This flange joins one side of a trunking section to the next through a side plate, and holds an insulating spacer on the housing's mouth; the earth side has one at each end, 2,400 a year. From the web's outer face, the housing's end and the busbars' mid-height, 72 mm above the housing's underside, M6 studs stand on the web 11.5 mm inside, 27.5 above and below; the side plate lies 15 out and needs M6 threads 20 beyond the end, 55 above and below; the lip ends flush with the housing from 66 down, and the cover from 70 up, with a turned-down edge from 64 up that begins 14 out, and the spacer's ledge, 0.5 inside the web's plane, must be held down 6.4 beyond the end. A joint midway between hangers bends with 430 N·m, shared by two flanges.

Foot, riser, ear and claw all show in one Z-shaped section, so I extrude it in 6063-T6, saw it to 144 mm and mill the rest. One shape with symmetric holes serves both ends.

The 5 mm foot is cut back to 116 mm high and lies on the web between lip and cover. Above and below it the riser seats on the housing's end. The seat takes the thrust of the 215 N·m, and the further stud sees about 2 kN.

The ear is 4 mm thick, with its outer face at 15 mm and 8.7 mm holes for clinch nuts, since 4 mm of aluminium is a short thread for repeated use. The claw reaches 4.5 mm inward over the ledge, and a 2 mm chamfer draws the spacer down as the foot is pushed home. An outer rib on the riser is cut away over the middle 64 mm, beside the studs.

The part in build123d (millimetres):

```python
"""End flange. For both ends of the earth side."""

from build123d import *

WIDTH = 132
RECESS = 17
WEB_OUT = WIDTH / 2 - RECESS
DIE_R = 0.5  # corners of the extrusions
M6_CLEAR = 7
CLINCH_HOLE = 8.7
FLANGE_H = 144
EAR_X = 64
EAR_T = 4
EAR_OUT = 35
EAR_R = 2
EAR_NUT_Y = 20  # M6, for the joint's side plates
EAR_NUT_PITCH = 110
RISER_T = 5  # its back seats on the ends of covers and lips
SEAT_STOCK = 0.3  # milled off the riser at these seats
RIB_X = 67
RIB_Y = 1
RIB_R = 1.8
RIB_GAP = 64
FOOT_T = 5
FOOT_L = 20
FOOT_H = 116
FOOT_R = 5  # at its root
STUD_Y = 11.5  # set back from the rib, since a clinch stud needs this much web to the end
STUD_PITCH = 55
CLAW_X = WEB_OUT - 4.5  # reaches over the end spacer's ledge
CLAW_T = 3.5
CLAW_LEAD = 2  # draws the spacer onto its gasket
EARTH_NUTS = (-EAR_NUT_PITCH / 2, EAR_NUT_PITCH / 2)
EARTH_STUDS = (-STUD_PITCH / 2, STUD_PITCH / 2)
GASKET_SET = 3.4  # as squeezed
LEDGE_T = 3
CLAW_Y = GASKET_SET + LEDGE_T


def span(x0, x1, z0, z1, mode=Mode.ADD):
    """A rectangle between two widths and two heights, in the open sketch."""
    with Locations(((x0 + x1) / 2, (z0 + z1) / 2)):
        Rectangle(abs(x1 - x0), abs(z1 - z0), mode=mode)


def round_corners(section, radii):
    """Rounds the corners at the places given by their own radii, and all the others by the die's."""
    fillet(section.vertices() - [section.vertices().sort_by_distance(at)[0] for at in radii], DIE_R)
    for at, radius in radii.items():
        fillet(section.vertices().sort_by_distance(at)[0], radius)


def flange_blank():
    """A Z section. x = 0 lies on the web, y = 0 at the housing's end, z = 0 at half height."""
    ear, rib = EAR_X - WEB_OUT, RIB_X - WEB_OUT
    with BuildPart() as blank:
        with BuildSketch() as section:
            span(0, FOOT_T, -FOOT_L, CLAW_Y)
            span(0, ear, -SEAT_STOCK, RISER_T)
            span(ear, rib, RIB_Y, RISER_T)
            span(ear - EAR_T, ear, RISER_T, EAR_OUT)
            span(CLAW_X - WEB_OUT, FOOT_T, CLAW_Y, CLAW_Y + CLAW_T)
            chamfer(section.vertices().sort_by_distance((CLAW_X - WEB_OUT, CLAW_Y))[0], CLAW_LEAD)
            round_corners(section, {(rib, RIB_Y): RIB_R, (rib, RISER_T): RIB_R})
        extrude(amount=FLANGE_H / 2, both=True)
    return blank.part


studs = EARTH_STUDS
nuts = EARTH_NUTS

ear, rib = EAR_X - WEB_OUT, RIB_X - WEB_OUT
with BuildPart() as flange:
    add(flange_blank())
    # The foot is cut back to lie between lip and cover, which leaves the riser's two seats; the ear's corners are rounded
    with BuildSketch(Plane.YZ) as contour:
        span(-FOOT_L, 0, 0, FOOT_H / 2)
        span(0, EAR_OUT, 0, FLANGE_H / 2)
        fillet(contour.vertices().sort_by_distance((0, FOOT_H / 2))[0], FOOT_R)
        fillet(contour.vertices().sort_by_distance((EAR_OUT, FLANGE_H / 2))[0], EAR_R)
        mirror(about=Plane.XZ)
    extrude(amount=rib, both=True, mode=Mode.INTERSECT)
    # The rib is cut away beside the studs
    with BuildSketch(Plane.YZ.offset(ear)):
        span(0, EAR_OUT, -RIB_GAP / 2, RIB_GAP / 2)
    extrude(amount=rib - ear, mode=Mode.SUBTRACT)
    with Locations(Plane.YZ.offset(FOOT_T)):
        with Locations([(-STUD_Y, z) for z in studs]):
            Hole(M6_CLEAR / 2, FOOT_T)
    with Locations(Plane.YZ.offset(ear)):
        with Locations([(EAR_NUT_Y, z) for z in nuts]):
            Hole(CLINCH_HOLE / 2, EAR_T)

result = flange.part
```
